An inductive switch tells a moulding machine that the robot's arm is out of the mould, so that the mould may close. The switch sits still on the head. A cam on the arm must keep it on for as long as the arm is high enough.

- Switch: M8, rated for 3 mm on steel. Its face is 4.2 mm from the arm, which is aluminium.
- The signal must begin at one of four arm heights, chosen by the setter to suit the gripper: −30, −10, 10 or 30 mm. It must last until the arm has squeezed the buffer of its upward stroke, at 82.5 mm.
- A fixed dog passes 4 mm from the arm's face, over the same lane. The lane is 16 mm wide between the arm's rack and rail, but a lip along the rail, 2.5 mm high, leaves 13 mm of it at the arm's face.
- The arm's wall is 7 mm thick, and can be drilled and tapped.
- The part must withstand damp air and oil mist.

One per robot, 400 a year.

From −30 to 82.5 mm is 112.5 mm of travel, so a 130 mm strip covers the longest case with 17.5 mm over. It is 10 mm wide, 1 mm more than the switch's 8 mm face on either side.

Thickness is a compromise between switch and dog. At 3 mm the dog passes 1 mm above, and the switch sees steel at 1.2 mm, well inside its range. The screws must not stand out, so the two M3 holes are countersunk to 6.8 mm.

The holes are 80 mm apart, four times the 20 mm step between settings. The four positions then need eight threads in the arm, evenly spaced by 20 mm, and none of them run into each other.

Mild steel is what such a switch detects best. The strip is laser cut with 2 mm corners, then drilled and countersunk, and zinc plated against the damp.

The model, in build123d:

```python
"""Arm cam. Damps the head's switch while the arm is clear of the mould."""

from build123d import *

Y = Vector(0, 1, 0)
CLEAR = {3: 3.4, 4: 4.5, 5: 5.5, 6: 6.6, 8: 9, 10: 11, 16: 18}
ARM_CAM, ARM_CAM_HOLES, ARM_CAM_SINK = (10, 3, 130), (-40, 40), 6.8


def facing(way, points):
    """Places on a face whose outward normal is way."""
    return [Plane(p, z_dir=way).location for p in points]


def turned(outline):
    """A solid of revolution about z from (radius, z) corners."""
    return Solid.revolve(Face(Wire.make_polygon([(r, 0, z) for r, z in outline])), 360, Axis.Z)


def sink(outline, way, points):
    with Locations(*facing(way, points)):
        add(turned([(0, 0), *outline, (0, outline[-1][1])] if outline[-1][0] else [(0, 0), *outline]), mode=Mode.SUBTRACT)


width, t, length = ARM_CAM
with BuildPart() as part:
    with BuildSketch(Plane.XZ):
        RectangleRounded(width, length, 2)
    extrude(amount=-t)
    sink([(ARM_CAM_SINK / 2, 0), (CLEAR[3] / 2, (CLEAR[3] - ARM_CAM_SINK) / 2), (CLEAR[3] / 2, -t)], Y, [(0, t, z) for z in ARM_CAM_HOLES])

result = part.part
```
